- Soft edge at the mouth of a fire nozzle: it takes knocks and fills the gap between a metal tube and the plastic cover around it.
- Datum: front end of the tube, x = 0, forward positive.
- Tube: 88 mm outside, with a groove 83 mm across from x −8 to −4. Its mouth is 77.5 mm across.
- Cover: 98 mm inside, ending at x +8; two halves, screwed on after this part. Tube and cover move together.
- Fog leaves a lip 63 mm across at x −5, at about 50° to the axis, and must not touch this part. The lip stands still; the tube slides up to 20 mm forward from there to narrow the fog.
- It should go on and off without tools.
- Sun, water, dust and frost.
- Yearly need: 1,000.

A stretchy ring can snap into the tube's groove, so no screws or glue are needed. It goes on before the cover: its lip must rise 2.5 mm to pass the tube, and the cover leaves it 0.2 mm. To change the ring, the cover's screws must come out first, so the wish for no tools is met only on the bare tube. EPDM stands sun, weather and water, and a simple press mould parted at the lip makes the shape.

The lip is 3.8 mm wide and 2.5 mm deep, filling the groove. The ring is 97.6 mm outside, 0.2 mm inside the cover all round, and 4.8 mm thick over the tube. It runs 6 mm past the tube's end, so that rubber takes a knock before the tube does.

The fog limits the front. With the tube right back, its edge at x +6 is 31.5 + 11 × tan 50° = 44.6 mm from the axis. It comes closer as the tube moves forward: about 1 mm on, the sheet just passes the tube's mouth and reaches 38.75 + 6 × tan 50° = 45.9 mm there. So the bore flares from x +2.7 to a radius of 47.3 mm at x +6, 1.4 mm clear. A ring that ran on to x +8 with the same edge would stand 1.0 mm in the fog, which reaches 38.75 + 8 × tan 50° = 48.3 mm there. The cover's designer is asked to end the cover at x +6 too, 2 mm shorter; otherwise its plastic edge stands ahead of the rubber and takes the knock first. A spray test must still show that the sheet stays clear.

CAD program (FreeCAD, mm):

```python
"""Bumper. z is the brief's x, and the tube's front end lies at z = 220."""

import FreeCAD as App
import Part
from FreeCAD import Vector

MOUTH = 226  # 6 mm past the tube; at 8 mm the fog would strike the ring
SLEEVE_D = 88
SLEEVE_X1 = 220
BUMPER_D, BUMPER_X0, BUMPER_SEAT_D, BUMPER_SEAT_W = 97.6, 212, 83, 4


def outline(points):
    """A flat face through the corners; they are radius and height of a turned piece."""
    corners = [Vector(r, 0, z) for r, z in points]
    return Part.Face(Part.makePolygon(corners + corners[:1]))


BUMPER_INSIDE = [(BUMPER_SEAT_D / 2, BUMPER_X0 + 0.1), (BUMPER_SEAT_D / 2, BUMPER_X0 + BUMPER_SEAT_W - 0.1), (SLEEVE_D / 2, BUMPER_X0 + BUMPER_SEAT_W - 0.1),
                 (SLEEVE_D / 2, SLEEVE_X1 + 2.7), (BUMPER_D / 2 - 1.5, MOUTH)]

bumper = outline([*BUMPER_INSIDE, (BUMPER_D / 2, MOUTH), (BUMPER_D / 2, BUMPER_X0 + 0.1)]).revolve(Vector(0, 0, 0), Vector(0, 0, 1), 360)

result = bumper
Part.show(result)
```
